This is the port end of a valve coupling. It turns freely in the valve body so that the hose isn't twisted, and it closes the valve's rear. 10,000 a year; water-glycol at 16 bar, no aluminium, zinc or copper.

Distances run rearward from the valve ball's centre (ball 34 mm).
- Body: bore 36 to 16.4, then 37 from 17.8 to its end at 25. A groove in it holds 28 balls of 4 mm on a 37 circle at 20.5; they are loaded from outside. Together they take 1.72 kN of pull.
- Rear seat: 28.9 outside, from 11 to 16, sliding and sealed on its outside. Behind it a 1 mm shim, 28 outside, then a spring, 25.8 outside, to 32.5.
- Hose fitting: male G1 to ISO 228, thread up to 16 long, sealing on a flat face to ISO 1179, tightened with a spanner.

End no further back than 75.

I turn it from 304 bar and mill only the spanner flats, 41 across.

The spigot is 35.8 mm, stepping to 36.8 mm at the race. Its ball groove has a radius of 2.08 mm and is offset 0.08 mm from the balls' centres, about 0.06 mm rearward and 0.05 mm outward, so the balls bear on the flank at 50°: 1,720 / 28 / sin 50° = 80 N each. Soft 304 beds in under that, which I accept rather than add a hardened ring. A 40 mm shoulder stands 0.15 mm off the body's end; pushed against it, the shoulder lines up the grooves for loading.

A 32 x 2 O-ring seals the spigot. Its groove, 32.7 mm at the bottom, squeezes it by 17.5%, modest because it must turn. Between that groove and the 29 mm seat pocket lies the thinnest wall, 1.85 mm. The spring has its own pocket of 26.4 mm.

The G1 thread is 18 mm deep with a 4 mm relief behind it, so the tap or tool runs out cleanly. The part ends at 66.

CAD program (CadQuery, mm):

```python
"""Adapter. x runs rearward along the pipe; the valve ball's centre, the brief's datum, is at x = 28 (BALL_X)."""

import cadquery as cq
from math import cos, radians, sin

BARREL_X = 53
THROAT_D = 21
BALL_X = 28
CHAMBER_D = 36
SEAT_X = 12
SEAT_D = 29
LENGTH, ADAPTER_D, FLATS, CORNERS_D, FLATS_X = 94, 40, 41, 44, 68
PORT_D = 33.25
PORT_CORE = 30.3
PORT_X = 76
SPIGOT_X, SWIVEL_RING_X, SWIVEL_GROOVE_D, SWIVEL_GROOVE_W = 37.5, 41.5, 32.7, 2.65
RACE_X = 48.5
RACE_D = 37
RACE_R = 2.08
RACE_ANGLE = 50
RACE_BALL = 4
SHOULDER_X = BARREL_X + 0.15  # pushed against the barrel, it lines up the races for loading
REAR_SEAT_X = 2 * BALL_X - SEAT_X
SHIM_X, SPRING_X, SPRING_POCKET = REAR_SEAT_X + 1, 60.5, 26.4
SPIGOT = [(SPIGOT_X, CHAMBER_D - 0.9), (SPIGOT_X + 0.8, CHAMBER_D - 0.2), (44.7, CHAMBER_D - 0.2), (46.1, RACE_D - 0.2),
          (SHOULDER_X, RACE_D - 0.2), (SHOULDER_X, ADAPTER_D - 0.6), (SHOULDER_X + 0.3, ADAPTER_D)]
HEXAGON = [(FLATS_X, ADAPTER_D), (FLATS_X + 2, CORNERS_D), (LENGTH - 1, CORNERS_D), (LENGTH, FLATS + 0.4)]
POCKET = [(SPIGOT_X, SEAT_D + 0.8), (SPIGOT_X + 1, SEAT_D), (SHIM_X + 0.3, SEAT_D), (SHIM_X + 0.3, SPRING_POCKET),
          (SPRING_X, SPRING_POCKET), (SPRING_X, THROAT_D)]
RELIEF_W, RELIEF_D = 4, 33.6
PORT = [(63, THROAT_D), (67, PORT_CORE), (PORT_X - RELIEF_W, PORT_CORE), (PORT_X - RELIEF_W, RELIEF_D), (PORT_X, RELIEF_D),
        (PORT_X, PORT_D), (LENGTH - 0.2, PORT_D), (LENGTH, PORT_D + 0.4)]


def turned(outline, solid=True):
    """The outline revolved about the x axis; a solid one is closed along that axis."""
    points = [(x, d / 2) for x, d in outline]
    if solid:
        points += [(points[-1][0], 0), (points[0][0], 0)]
    return cq.Workplane("XY").polyline(points).close().revolve(360, (0, 0, 0), (1, 0, 0))


def ring(x0, x1, inner, outer):
    return turned([(x0, inner), (x1, inner), (x1, outer), (x0, outer)], False)


def race():
    """The adapter's groove: off the balls' centres, so that they bear on its flank."""
    offset = RACE_R - RACE_BALL / 2
    x = RACE_X + offset * sin(radians(RACE_ANGLE))
    r = RACE_D / 2 + offset * cos(radians(RACE_ANGLE))
    return cq.Workplane("XY").moveTo(x, r).circle(RACE_R).revolve(360, (0, 0, 0), (1, 0, 0))


groove = ring(SWIVEL_RING_X - SWIVEL_GROOVE_W / 2, SWIVEL_RING_X + SWIVEL_GROOVE_W / 2, SWIVEL_GROOVE_D, CHAMBER_D)
around_flats = (
    cq.Workplane("YZ", origin=(FLATS_X, 0, 0))
    .circle(CORNERS_D)
    .polygon(6, FLATS / cos(radians(30)))
    .extrude(LENGTH - FLATS_X)
)

adapter = (
    turned(SPIGOT + HEXAGON)
    .cut(turned(POCKET + PORT))
    .cut(race())
    .cut(groove)
    .cut(around_flats)
)

result = adapter
```
